Hinge bracket for the front corner panels of a folding grain tank extension, two to a panel, 800 a year. It also has to stop the panel when folded.

All positions are from the hinge bolt's axis:
- Frame: a 3 mm steel flange overhead, underside 18.7 mm up, starting 29.3 mm outward and running on for 57 mm.
- Panel, open at 27°: 2 mm sheet, underside 6 mm above the axis square to the sheet, starting 30 mm up the slope. Its foot steps down 20 mm to a lip.
- Two fixed 5 mm lugs on the 3/8 × 6 in bolt, 115 mm over their outer faces. The bracket's ear stands 2 mm off the lug at the bolt's head, and 9 mm off at its nut, to keep that lug on the plain shank. The panel's two bolts face opposite ways, so the panel has 2 mm of end play each way.

The panel turns 140° inward and must then rest, its weight putting 30 N·m on each hinge. In work a hinge takes about 1 kN. Below and inward of the bolt the space is free.

After 140° the panel still points 13° above level, so its weight wants to turn it further. The frame's flange is right there to stop it, and the bracket's own ears can reach it.

I fold the part from 4 mm S355, laser cut, as two ears and a bridge, 134 mm wide outside. Each ear runs on past the bolt into a tail. When the panel is folded, the tail's upper edge lies flat against the flange's underside, out to 50 mm from the bolt. That is some 20 mm of overlap, and it needs no extra piece or weld.

At 50 mm, 30 N·m is 600 N a hinge. Should one ear of the panel's four take all 1200 N, the tail's weakest section, 20 mm deep and 17.5 mm from the tip, sees 79 MPa. The tail is 10 mm deep at its tip.

The ears follow the sheet and its stepped foot for welding. The bridge starts 14 mm up the slope from the bolt, where the ears are deep.

The part in CadQuery (millimetres):

```python
"""Front saddle: the hinge bracket, drawn on the open panel. y runs up the slope and z square to it from the sheet's underside; the hinge bolt's axis is at y = -36, z = -6."""

from math import cos, radians, sin, tan
import cadquery as cq

SHEET = 2
PLATE = 3
HEAVY = 4
BEND, HEAVY_BEND = 3, 8  # inner radii
SLOPE = 27
FOOT_GAP = 4
FOOT_DROP = 20
SIN, COS, TAN = sin(radians(SLOPE)), cos(radians(SLOPE)), tan(radians(SLOPE))
SLOPED = cq.Location((0, 0, 0), (1, 0, 0), SLOPE)  # the sheet's underside, y up the slope
SADDLE_W, SADDLE_H, SADDLE_TO, SADDLE_SLOT = 134, 27, 36, (10, 28)
CORNER_FROM = -22
SLOT_UP = 15
EAR_TOP = 12
EAR_TOE = 66
EYE, EYE_HOLE = 12, 10.3  # for 3/8 in bolts
PIVOT_ON_SLOPE = (-36, SHEET - FOOT_DROP + EYE)
PIVOT = (SLOPED * cq.Location((0, *PIVOT_ON_SLOPE))).toTuple()[0]
FRONT_FOLD = 140
STOP_OUT = 50
TAIL_TIP = 10

half, (y, z) = SADDLE_W / 2, PIVOT_ON_SLOPE
knee = ((SHEET * SIN - FOOT_GAP - SHEET) / COS, SHEET)
heel = (knee[0] - FOOT_DROP * TAN, z - EYE)

flange = -PLATE - PIVOT[2]
stop = cq.Location((0, y, z)) * cq.Location((0, 0, 0), (1, 0, 0), -SLOPE - FRONT_FOLD)
tail = [
    (stop * cq.Location((0, *at))).toTuple()[0][1:]
    for at in ((STOP_OUT, flange - TAIL_TIP), (STOP_OUT, flange), (EYE, flange))
]

# Side view: corners and their radii
corners = [
    (heel, BEND),
    (knee, BEND + SHEET),
    ((EAR_TOE, SHEET), 0),
    ((EAR_TOE, SHEET + HEAVY), 0),
    ((SADDLE_TO, EAR_TOP), BEND),
    ((SADDLE_TO, SADDLE_H), 0),
    ((CORNER_FROM, SADDLE_H), 0),
    ((CORNER_FROM, EAR_TOP), BEND),
    ((y - EYE / 2, EAR_TOP), EYE),
    *((at, BEND) for at in tail),
    ((y + EYE / 2, z - EYE), BEND),
]
side = (
    cq.Workplane("YZ", origin=(-half, 0, 0))
    .polyline([at for at, _ in corners])
    .close()
    .extrude(SADDLE_W)
)
for at, radius in corners:
    if radius:
        side = side.edges(cq.selectors.NearestToPointSelector((0, *at))).fillet(radius)

eyes = (
    cq.Workplane("YZ", origin=(-half, 0, 0))
    .moveTo(y, z)
    .circle(EYE_HOLE / 2)
    .extrude(SADDLE_W)
)

slot = (
    cq.Workplane("XY", origin=(0, SLOT_UP, 0))
    .rect(*SADDLE_SLOT)
    .extrude(SADDLE_H)
    .edges("|Z")
    .fillet(PLATE)
)

# Section of the bent sheet
outer = HEAVY_BEND + HEAVY
channel = (
    cq.Workplane("XZ", origin=(0, SADDLE_W, 0))
    .moveTo(half, -SADDLE_W)
    .lineTo(half, SADDLE_H - outer)
    .tangentArcPoint((-outer, outer))
    .lineTo(-half + outer, SADDLE_H)
    .tangentArcPoint((-outer, -outer))
    .lineTo(-half, -SADDLE_W)
    .lineTo(-half + HEAVY, -SADDLE_W)
    .lineTo(-half + HEAVY, SADDLE_H - outer)
    .tangentArcPoint((HEAVY_BEND, HEAVY_BEND))
    .lineTo(half - outer, SADDLE_H - HEAVY)
    .tangentArcPoint((HEAVY_BEND, -HEAVY_BEND))
    .lineTo(half - HEAVY, -SADDLE_W)
    .close()
    .extrude(2 * SADDLE_W)
)

result = channel.intersect(side.cut(eyes)).cut(slot)
```
